- The body of half a brush roller in a pool cleaner. It carries soft brushes and passes the drive torque to them.
- Length: from 9 to 153 mm off the machine's centre plane, the datum.
- Outer end: a wheel's spigot, 34.8 mm across, is held by a 4 mm cross pin at 141 mm.
- Inner end: a cap's spigot, 34.8 mm across, has two spring pips about 2.4 mm wide at 16 mm.
- Outside: soft sleeves with a 39 mm bore must stretch by at least 2% to grip. A foam ring with a 36 mm bore goes on too.
- Torque: 5.1 N m if one roller jams at the motor's peak.
- Flooded with chlorinated water; 160,000 a year.

What's asked for is a plain round tube that never rusts. PVC pipe extruded to 40 mm outside and 35 mm inside does that, so I saw it to 144 mm and drill it. A moulded tube this long would need draft, and the sleeves would then grip unevenly.

The 40 mm outside stretches the sleeves by 2.6%. The 35 mm bore leaves the spigots 0.2 mm of play.

One 4 mm hole goes right across at each end, 12 mm from the outer end for the pin and 7 mm from the inner end for the pips. At 5.1 N m the pin presses each wall with 5.1 / 0.0375 = 136 N. On 4 × 2.5 mm that is 14 MPa, well within PVC. Using the same drill for both holes saves a tool change.

CAD program (CadQuery, mm):

```python
"""Roller tube."""

import cadquery as cq

TUBE_D, TUBE_BORE, TUBE_Y0, TUBE_Y1, PIN_Y, PIP_Y = 40, 35, 9, 153, 141, 16

tube = (
    cq.Workplane("XY", origin=(0, 0, TUBE_Y0))
    .circle(TUBE_D / 2)
    .circle(TUBE_BORE / 2)
    .extrude(TUBE_Y1 - TUBE_Y0)
)
pins = (
    cq.Workplane("YZ", origin=(-25, 0, 0))
    .pushPoints([(0, y) for y in (PIP_Y, PIN_Y)])
    .circle(4 / 2)
    .extrude(50)
)

result = tube.cut(pins)
```
